Needed: 300 a year of the first gear in a welding robot's turning axis. It sits on the servo's shaft and drives a larger gear in a grease room. Positions count from the motor's flange face.

- Shaft: Ø22, 55 mm long, with a 6 mm key from 8 to 36 mm and an M6 thread in its end.
- The motor's Ø110 pilot, round the shaft, stands 5 mm out from the flange face.
- Mating gear: 78 teeth, module 2, 20° pressure angle, from 60 to 80 mm; centre distance 100 mm.
- A Ø50 lip seal runs on the part from 6 to 14 mm and keeps grease out of the motor.
- Motor and part are fitted and removed together through that seal.
- Torque: 9.6 N m steady, 29 N m peak, both ways. Speed: 3,470 rpm.

A 100 mm centre distance at module 2 leaves 22 teeth for this gear. The peak puts 29 / 0.022 = 1,320 N on a tooth, and the load reverses between starting and braking, so I choose 16MnCr5, hobbed, case hardened and ground.

The teeth are 22 mm long and overlap the 20 mm gear by 1 mm at each side. Their tips measure Ø48. A Ø50 sleeve is the seal's track. A lip is narrower than its shaft until it is fitted, and a Ø50 seal's free lip can be as narrow as the teeth. The sleeve's edge toward the teeth is therefore a smooth 20° lead-in from Ø46 to Ø50, 5.5 mm long, which spreads the lip. A plain 0.5 mm chamfer would start at Ø49, up to 1 mm wider than the free lip, and could cut it. The sleeve reaches to 39.5 mm, so the lead-in stays well clear of the seal's track.

The teeth can still cut the lip, on the way in and out. For fitting, a strip of 0.2 mm plastic film is wrapped round them, and drawn out when they are through the lip and the motor is still about 40 mm off its seat. After each removal the seal must be replaced. Only a wider seal would end this: a 55 x 72 x 8 fits the seat of the 50 x 72 x 8, and its free lip is wider than Ø51, so the teeth would pass with at least 1.5 mm to spare all round. Seal and sleeve would have to grow to Ø55 together, and the brief sets the seal at Ø50.

Between sleeve and teeth lies a neck of Ø37. The tooth roots are at Ø39, so the hob can run out over it.

The shaft's key carries the torque, and an M6 screw draws the part onto the shaft's end. Its head sinks into an Ø11 counterbore inside the teeth, which still leaves 14 mm of metal to the roots.

CAD program (FreeCAD, mm):

```python
"""J1 pinion. Its mouth is on z = 0, 5.5 mm from the motor's flange face, and z rises away from the motor."""

import math
import FreeCAD as App
import Part
from FreeCAD import Vector

CLEAR = {3: 3.4, 4: 4.5, 5: 5.5, 6: 6.6, 8: 9, 10: 11, 12: 13.5, 16: 18}
HEAD = {3: 5.5, 4: 7, 5: 8.5, 6: 10, 8: 13, 10: 16, 12: 18, 16: 24}  # ISO 4762
SERVO_130 = dict(spigot=5, shaft=22, out=55, key=6, tap=6)
SEAL_50 = (50, 72, 8)
LEAD_D, LEAD_L = 46, 5.5  # the sleeve's edge toward the teeth is a smooth 20 degree cone, which spreads the seal's lip
J1_MODULE = 2
J1_PINION_TEETH = 22


def polar(r, degrees):
    return Vector(r * math.cos(math.radians(degrees)), r * math.sin(math.radians(degrees)), 0)


def turned(points):
    """The solid of a half section (radius, height) about z."""
    corners = [Vector(r, 0, z) for r, z in points]
    return Part.Face(Part.makePolygon(corners + corners[:1])).revolve(Vector(0, 0, 0), Vector(0, 0, 1), 360)


def teeth(module, count, backlash=0.1):
    """The section of a 20 degree spur gear, with a tooth on +x."""
    pitch, thick = module * count / 2, module * math.pi / 2
    base, tip, root = pitch * math.cos(math.radians(20)), pitch + module, pitch - 1.25 * module

    def involute(r):
        a = math.acos(min(base / r, 1))
        return math.tan(a) - a

    def half(r):
        return math.degrees((thick - backlash) / (2 * pitch) + involute(pitch) - involute(r))

    low = max(base, root)
    radii = [low + (tip - low) * f for f in (0, 0.15, 0.4, 0.7, 1)]
    edges = []
    for k in range(count):
        turn = 360 * k / count
        rise, fall = [[polar(r, turn + side * half(r)) for r in radii] for side in (-1, 1)]
        flanks = []
        for points in (rise, fall[::-1]):
            curve = Part.BSplineCurve()
            curve.interpolate(points)
            flanks.append(curve.toShape())
        if base > root:
            edges.append(Part.LineSegment(polar(root, turn - half(low)), rise[0]).toShape())
        edges.append(flanks[0])
        edges.append(Part.Arc(rise[-1], polar(tip, turn), fall[-1]).toShape())
        edges.append(flanks[1])
        if base > root:
            edges.append(Part.LineSegment(fall[0], polar(root, turn + half(low))).toShape())
        edges.append(Part.Arc(polar(root, turn + half(low)), polar(root, turn + 180 / count), polar(root, turn + 360 / count - half(low))).toShape())
    return Part.Face(Part.Wire(edges))


# The pinion is keyed on the servo's shaft and drawn onto its end by a screw, whose head is sunk in the teeth's end.
motor = SERVO_130
edge = 0.5
sleeve_d, end = SEAL_50[0], 34
neck_d, face, length = 37, 53.5, 75.5
start = motor["spigot"] + 0.5
floor = motor["out"] - start
seat = floor + 14
keyway = min(1.5 * motor["shaft"], floor - 5)
key_top = motor["shaft"] / 2 + 0.47 * motor["key"]

# sleeve with its lead-in, and neck
sleeve = turned([
    (0, 0), (sleeve_d / 2 - edge, 0), (sleeve_d / 2, edge),
    (sleeve_d / 2, end - LEAD_L), (LEAD_D / 2, end),
    (neck_d / 2, end), (neck_d / 2, face), (0, face),
])

# teeth, with chamfered ends; the blank's seam is turned into a gap between teeth
tip = J1_MODULE * (J1_PINION_TEETH + 2) / 2
blank = turned([
    (0, face), (tip - edge, face), (tip + edge, face + 2 * edge),
    (tip + edge, length - 2 * edge), (tip - edge, length), (0, length),
]).rotated(Vector(0, 0, 0), Vector(0, 0, 1), 90)
gear = teeth(J1_MODULE, J1_PINION_TEETH)
gear.translate(Vector(0, 0, face - 1))
gear = gear.extrude(Vector(0, 0, length - face + 2)).common(blank)

# bore for the shaft, the screw and its head
shaft_r = motor["shaft"] / 2
screw_r = CLEAR[motor["tap"]] / 2
head_r = (HEAD[motor["tap"]] + 1) / 2
bore = turned([
    (0, 0), (shaft_r + edge, 0), (shaft_r, edge), (shaft_r, floor),
    (screw_r, floor), (screw_r, seat),
    (head_r, seat), (head_r, length), (0, length),
])
key_slot = Part.makeBox(key_top, motor["key"], keyway, Vector(0, -motor["key"] / 2, 0))

result = sleeve.fuse(gear).cut(bore).cut(key_slot)
Part.show(result)
```
